Front plug of a 16 mm air cylinder; it guides and seals the rod and stops the piston. Datum: its outer face.

- Barrel: 17 mm seat to 9.5 mm deep, a 30 degree cone, then 16 mm bore. A rim of the barrel holds the outer face.
- Rod: 5.96 mm, in a bush 6 x 9 x 4 mm, 9.03 mm outside.
- Rod seal: U-cup, 9 mm outside, 2.2 mm long, pressure from inside.
- Barrel seal: O-ring 14 x 1.
- Piston: its bumper, 13.5 mm outside and 9.6 mm inside, stops 13 mm deep. An 8.2 mm nose trails the bumper's face by 1.2 mm; the bumper may squeeze by 1.3 mm.
- Mounting holes cross 5.5 mm deep: two of 4.5 mm, 14 mm apart, with 7.6 mm counterbores to 3.5 mm from the axis; two at right angles, 12 mm apart.
- Load: rare 2 kN outward. 20,000 a year.

Everything but the cross holes is round, so this is a plug turned from 6061-T6 bar, all seats in one chucking to keep bush and barrel in line. It is hard anodised, with both press seats masked.

The 17.04 mm outside presses into the barrel. The O-ring groove must lie behind the counterbores, which end at 9.3 mm; it starts at 10.9 mm, and its 14.4 mm root squeezes the cord by a fifth. The U-cup gets a groove 9 mm across and 2.5 mm long near the outer face, 0.4 mm clear of the nearest screw hole. The bush goes in from the inner end and sits 0.7 mm below the face, so the nose has 1.9 mm before it touches.

The 12 mm pair would leave a skin of 0.27 mm. A waist, 14.4 mm across and 4 mm wide, takes it away. The cross holes are cut with the plug already in the barrel, so it needs no angular position.

The part in FreeCAD (millimetres):

```python
"""Rod cover. Closes the front of the bore and carries the rod seal and the bushing. Its outer face is z = 0. A size that ends in _AT is a distance behind the barrel's front face, which lies 1.5 mm outside it, at z = -1.5."""

from math import radians, tan
import FreeCAD as App
import Part
from FreeCAD import Vector

BORE = 16
EDGE = 0.3  # broken edges and small lead-ins
LEAD = 30  # degrees of the lead-ins that seals pass
WIDTH = 32
HEIGHT = 20
MOUNT_AT, MOUNT_D = 7, 4.5  # clearance for M4, ISO 273 medium
TOP_PITCH = 14
SIDE_PITCH = 12
CBORE_D, CBORE_DEPTH = 7.6, 6.5  # for the head of an ISO 4762 M4 screw
SEAT_D = 17  # the barrel's seat
FRONT_SEAT_AT = 11
MOAT_DEPTH = 1.5
COVER_AT, COVER_HOLE = MOAT_DEPTH, 6.2
COVER_LENGTH, COVER_PRESS = 13, 0.04
WAIST_D, WAIST_W = 14.4, 4  # a turned waist, so that the side holes leave no skin or feather edge on the cover
SPIGOT_D = BORE - 0.08  # slides into the bore
GASKET_ROOT_D, GASKET_GROOVE_W = 14.4, 1.3
FRONT_GASKET_AT = 12.4
CUP_GROOVE_AT, CUP_GROOVE_D, CUP_GROOVE_W = 2.3, 9, 2.5
BUSH_AT = 9.8
BUSH_D = 9

X, Y, Z = Vector(1, 0, 0), Vector(0, 1, 0), Vector(0, 0, 1)


def half_section(*points):
    """A face for revolving about Z, from (diameter, z) corners."""
    corners = [Vector(d / 2, 0, z) for d, z in points]
    return Part.Face(Part.makePolygon(corners + corners[:1]))


def groove(root_d, top_d, z, width):
    """The half section of a square groove."""
    return half_section((root_d, z), (top_d, z), (top_d, z + width), (root_d, z + width))


def lead(d0, d1):
    """Length of a lead-in between two diameters."""
    return abs(d1 - d0) / 2 / tan(radians(LEAD))


def mounting_holes():
    """Both pairs of cross holes, as a solid to take away. They are cut through body and rod cover at once, after the cover is pressed in."""
    holes = []
    for x in (-TOP_PITCH / 2, TOP_PITCH / 2):
        holes.append(Part.makeCylinder(MOUNT_D / 2, HEIGHT, Vector(x, -HEIGHT / 2, MOUNT_AT), Y))
        for y in (-HEIGHT / 2, HEIGHT / 2 - CBORE_DEPTH):
            holes.append(Part.makeCylinder(CBORE_D / 2, CBORE_DEPTH, Vector(x, y, MOUNT_AT), Y))
    for y in (-SIDE_PITCH / 2, SIDE_PITCH / 2):
        holes.append(Part.makeCylinder(MOUNT_D / 2, WIDTH, Vector(-WIDTH / 2, y, MOUNT_AT), X))
    return holes[0].multiFuse(holes[1:]).removeSplitter()


seat_d, step = SEAT_D + COVER_PRESS, FRONT_SEAT_AT - COVER_AT
cover = half_section(
    (COVER_HOLE, EDGE), (COVER_HOLE + 2 * EDGE, 0), (seat_d - 2 * EDGE, 0), (seat_d, EDGE), (seat_d, step - lead(seat_d, SEAT_D)),
    (SPIGOT_D, step + lead(SEAT_D, SPIGOT_D)), (SPIGOT_D, COVER_LENGTH - EDGE), (SPIGOT_D - 2 * EDGE, COVER_LENGTH),
    (BUSH_D + 2 * EDGE, COVER_LENGTH), (BUSH_D, COVER_LENGTH - EDGE), (BUSH_D, BUSH_AT - COVER_AT), (COVER_HOLE, BUSH_AT - COVER_AT),
).revolve(Vector(), Z, 360)
cover = cover.cut(groove(GASKET_ROOT_D, BORE, FRONT_GASKET_AT - COVER_AT, GASKET_GROOVE_W).revolve(Vector(), Z, 360))
cover = cover.cut(Part.makeCylinder(CUP_GROOVE_D / 2, CUP_GROOVE_W, Vector(0, 0, CUP_GROOVE_AT - COVER_AT)))
cover = cover.cut(groove(WAIST_D, seat_d, MOUNT_AT - COVER_AT - WAIST_W / 2, WAIST_W).revolve(Vector(), Z, 360))
# It goes in as a plain turned plug, any way round, and gets its share of the mounting holes in the body
cover = cover.cut(mounting_holes().translated(Vector(0, 0, -COVER_AT)))

result = cover.removeSplitter()
Part.show(result)
```
